This piece forms the front wall, floor and rear wall of a small tracked loader's hull; 20 are needed a year. Heights z are from the ground and lengths y from the middle of the tracks, front negative. The side walls' inner faces stand at x = ±221 mm, the top frame's underside at z = 240, the hull's ends at y = -430 and 410, and its underside at z = 52. The front wall needs M10 fixing points at x = ±180, z = 216. The rear wall takes two panel units at x = ±62, z = 160, each with a 27.5 mm body and four M4 screws on a 48 mm circle, and an M12 x 1.5 vent at x = 0, z = 115. A swinging link comes within about 8 mm of the front plane at z = 101. The floor carries a 14.5 kg battery and scrapes over stones, in mud and to IP54.

Three walls that must keep out water are best made without seams between them, so one 4 mm sheet of S235 is laser-cut and bent into front, floor and rear. Only its edges against the side walls and top frame are left to weld. It is 442 mm wide, to fit between the sides.

The lower front corner is cut back by a slope from z = 126 to the floor, 40 mm further in. That widens the gap to the swinging link from about 8 to about 16 mm. All bends have a 6 mm inside radius, so one punch does.

Four millimetres is enough for the M4 and M12 x 1.5 threads, which are tapped straight into the rear wall after welding. The panel units get 28 mm holes. An M10 bolt that carries a tool needs more thread than that, so the front wall has 12.5 mm holes that centre weld nuts on the inside.

The part in CadQuery (millimetres):

```python
"""Hull tub. Front wall, floor and rear wall in one sheet; the sketch lies as (y, z)."""

import math
import cadquery as cq

SIDES = (1, -1)  # left, right
HULL_X, HULL_FRONT, HULL_REAR, HULL_TOP = 229, -430, 410, 250
HULL_BOTTOM, NOSE_L, NOSE_H = 52, 40, 74  # underside, and the slope that clears the swinging link
TUB_T, TUB_R, SIDE_T, RIM_T = 4, 6, 8, 10  # walls
INSIDE_X = HULL_X - SIDE_T
WALL_TOP = HULL_TOP - RIM_T
FRONT_BOLT = (180, 216)
ISOLATOR_AT, CHARGE_AT, VENT_AT = (62, 160), (-62, 160), (0, 115)  # (x, z) in the rear wall


def polar(radius, degrees):
    return radius * math.cos(math.radians(degrees)), radius * math.sin(math.radians(degrees))


def ring_of(diameter, count=4, start=45):
    return [polar(diameter / 2, start + k * 360 / count) for k in range(count)]


skin = [(HULL_FRONT, WALL_TOP), (HULL_FRONT, HULL_BOTTOM + NOSE_H), (HULL_FRONT + NOSE_L, HULL_BOTTOM), (HULL_REAR, HULL_BOTTOM), (HULL_REAR, WALL_TOP)]
front = [(s * FRONT_BOLT[0], FRONT_BOLT[1], 12.5) for s in SIDES]  # for DIN 929 M10
rear = [(*VENT_AT, 12)] + [(x, z, 28) for x, z in (ISOLATOR_AT, CHARGE_AT)]
rear += [(x + u, z + v, 4) for x, z in (ISOLATOR_AT, CHARGE_AT) for u, v in ring_of(48)]

tub = (
    cq.Workplane("YZ")
    .polyline(skin)
    .close()
    .extrude(INSIDE_X, both=True)
    .edges("|X and (not >Z)")
    .fillet(TUB_R + TUB_T)
    .faces(">Z or <X or >X")
    .shell(-TUB_T)
)
for y, openings in ((HULL_FRONT, front), (HULL_REAR, rear)):
    for x, z, d in openings:
        tub = tub.cut(cq.Workplane("XZ", origin=(x, y, z)).circle(d / 2).extrude(2 * TUB_T, both=True))

result = tub
```
